- Holds the tip of a hand-held tube on a vortex mixer: 1.5, 15 or 50 ml, 10.8, 16.9 or 29.3 mm across.
- It sits on a post 14 mm square with 3 mm corner radii, 13.5 mm high. Datum: centre of the post's top. A V-groove runs round the post 3.5 mm down, 12.7 mm across at its bottom, with flanks 30 degrees from vertical.
- The post runs round a 6 mm circle at up to 3000 rpm without spinning, and sinks 1.5 mm when pressed.
- The circle is centred in a fixed collar, 46 mm outside, with a hole narrowing from 39 to 38 mm. Its top is 4 mm below the datum. Falling drips must stay out of the hole.
- Room above the datum: 40 mm.
- Push: 50 N, up to 15 degrees off vertical.
- Must pull off by hand at 20 to 50 N for washing. Meets detergent and 70% ethanol, 5 to 40 °C.
- 10,000 a year.

One hollow has to take three tubes, so it is a cone: 9.6 mm across at the floor and 32.4 mm just inside the mouth. That leaves a 50 ml tube about 1.5 mm all round. The floor is 6 mm of rubber standing directly on the post, which takes the push: 5 mm under the cone as first drawn, and 1 mm more where the top of the stem fills the cone's tip.

EPDM withstands water, detergent and ethanol, and it stretches enough to snap on and off. The socket is 13.7 mm square, slightly under the post's size, and 11 mm deep. A bead inside it fills the post's groove. I estimate 42 N to pull it off, still to be tested.

The skirt is 52.5 mm across. At the far side of the orbit it reaches 26.25 - 3 = 23.25 mm, still 0.25 mm beyond the collar's edge, so drips fall clear of the hole. Fully pressed, it clears the collar by 2.5 mm. The 22 mm square stem stays clear of the hole all the way round.

Compression moulding suits this shape: the mould parts at the skirt's edge, and the bead strips off the core.

CAD program (build123d, mm):

```python
"""Cup. Drawn from the ceiling of its socket, which bears on the post. The hollow takes tubes to 30 mm."""

from build123d import *

HEIGHT = 166
POST, POST_R, POST_TOP = 14, 3, 144
CUP_D, SKIRT_D, STEM, STEM_L = 37, 52.5, 22, 11
CUP_GRIP, CUP_BOTTOM, WAIST, WAIST_H, WAIST_DROP = 0.15, 5, 0.65, 2.8, 3.5


def waist():
    """The groove round the post, and the bead in the cup's socket that snaps into it."""
    with BuildPart() as band:
        Box(POST + 2, POST + 2, WAIST_H)
        with BuildSketch():
            RectangleRounded(POST - 2 * WAIST, POST - 2 * WAIST, POST_R - WAIST)
        extrude(amount=WAIST_H / 2, both=True, taper=-30, mode=Mode.SUBTRACT)
    return band.part


rim, skirt, top = CUP_D / 2, SKIRT_D / 2, HEIGHT - POST_TOP
with BuildPart() as cup:
    with BuildSketch(Plane.XZ) as section:
        with BuildLine():
            Polyline((rim + 0.4, 14), (rim, top), (rim - 2, top), (rim - 2.3, top - 2), (4, CUP_BOTTOM), (0, CUP_BOTTOM), (0, 0),
                     (10, 0), (10, 6), (16, 6), (skirt - 1.5, 0), (skirt, 0), (skirt, 2))
            RadiusArc((skirt, 2), (rim + 0.4, 14), 15)
        make_face()
        fillet(section.vertices().group_by(Axis.Y)[-1] + section.vertices().group_by(Axis.X)[-1], 0.7)
    revolve(axis=Axis.Z)
    with BuildSketch(Plane.XY.offset(-STEM_L)):
        RectangleRounded(STEM, STEM, 5)
    extrude(amount=STEM_L + 6)
    with BuildSketch():
        RectangleRounded(POST - 2 * CUP_GRIP, POST - 2 * CUP_GRIP, POST_R)
    extrude(amount=-STEM_L, mode=Mode.SUBTRACT)
    with Locations((0, 0, -WAIST_DROP)):
        add(waist())

result = cup.part
```
